At the nose of a routing spindle, a nut on the shaft clamps the front bearings' inner rings and forms the inner wall of the sealing-air outlet. Positions run forward from the front bearing's face.

- Shaft: ground seat of 10.004 mm from 0 to 3 mm, M10 x 0.5 thread from 4 to 8.5 mm, then a 9.4 mm nose.
- Bearing: the inner ring is 14 mm across. Nothing else in the bearing may be touched.
- Surroundings: a fixed 17.4 mm bore up to 10 mm. Air at 1 bar must leave through a narrow, even gap there and keep glass dust out.
- Speed: sized for 80,000 rpm.
- Assembly: it is tightened from the side, before the cap goes over it.
- Balance: the finished rotor is trimmed by removing metal here.
- Quantity: 1,000 a year.

At 80,000 rpm centring matters most. The nut weighs about 10.6 g, so each 0.01 mm off centre gives 0.0106 x 0.00001 x 8,378² = 7 N of turning force. A thread alone does not centre well enough. Behind it, a ground bore of 10.010 mm, 3 mm long, sits on the bearing's own seat with 0.006 mm of play.

The outside is 16.8 mm, which leaves a 0.3 mm air gap. The last 0.5 mm steps down to 13 mm, so that only the inner ring is touched.

Four radial holes, 2 mm across and 1.5 mm deep, take a pin spanner. There is 1.9 mm of metal below them, so they can be drilled deeper to trim the balance.

The piece is turned from stainless 420, hardened to 40 HRC and ground. This steel resists rust at the open nose and can be hardened. Spinning stresses it little: a thin ring at the rim's speed would see 7,750 x 70.4² = 38 MPa.

The model, in FreeCAD:

```python
"""Flinger. Its front face is z = 0 and z runs rearward, so the bearing's face is at z = 10. The Z_ stations count rearward from the shaft's nose."""

import FreeCAD as App
import Part
from FreeCAD import Vector

Z_COLLAR = 15
FLINGER_D = 16.8
EDGE = 0.3
FLINGER_THREAD = (10, 0.5)
RELIEF, UNDERCUT = 1, 0.4  # run-out of this thread and of the grinding wheel: width, depth on the diameter
FRONT_BORE = 10
FRONT_SEAT = FRONT_BORE + 0.004
PILOT_PLAY, PILOT_L = 0.006, 3  # the flinger is a nut on the shaft; a ground bore centres it on the bearing's seat
ABUTMENT_D = 13
Z_BEARING = 25
Z_FRONT_SEAT = Z_BEARING - PILOT_L
HOOK_HOLES, HOOK_D, HOOK_DEPTH, Z_HOOK = 4, 2, 1.5, 19  # for a pin spanner; drilled deeper to trim the balance


def steps(start, *rows, inside=False):
    """Points (diameter, z) of a turned outline from rows (diameter or a cone's two, end station, front chamfer, rear chamfer)."""
    points, z, way = [], 0, 2 if inside else -2
    for d, end, front, rear in [(*row, 0, 0)[:4] for row in rows]:
        (a, b), end = d if isinstance(d, tuple) else (d, d), end - start
        points += [(a + way * front, z), (a, z + front), (b, end - rear), (b + way * rear, end)]
        z = end
    return list(dict.fromkeys((round(d, 3), round(z, 3)) for d, z in points))


def bores(start, *rows):
    return steps(start, *rows, inside=True)


FLINGER_OUT = steps(Z_COLLAR, (FLINGER_D, Z_BEARING - 0.5, 0.2), (ABUTMENT_D, Z_BEARING))
FLINGER_IN = bores(Z_COLLAR, (FLINGER_THREAD[0], Z_FRONT_SEAT - RELIEF), (FRONT_BORE + UNDERCUT, Z_FRONT_SEAT), (FRONT_SEAT + PILOT_PLAY, Z_BEARING, 0, EDGE))


def section(outside, inside):
    """Half the section of a round piece."""
    points = [Vector(d / 2, 0, z) for d, z in outside + inside[::-1]]
    return Part.Face(Part.makePolygon(points + points[:1]))


def side(radius, z, angle=0):
    """A place on the side of the spindle: its z points outward, its x rearward."""
    place = App.Placement(Vector(radius, 0, z), App.Rotation(Vector(0, 0, 1), Vector(0, -1, 0), Vector(1, 0, 0)))
    return App.Placement(Vector(0, 0, 0), App.Rotation(Vector(0, 0, 1), angle)) * place


flinger = section(FLINGER_OUT, FLINGER_IN).revolve(Vector(0, 0, 0), Vector(0, 0, 1), 360)
hole = Part.makeCylinder(HOOK_D / 2, HOOK_DEPTH + 1, Vector(0, 0, -HOOK_DEPTH))
for k in range(HOOK_HOLES):
    place = side(FLINGER_D / 2, Z_HOOK - Z_COLLAR, 360 * k / HOOK_HOLES)
    flinger = flinger.cut(hole.transformed(place.toMatrix()))

result = flinger
Part.show(result)
```
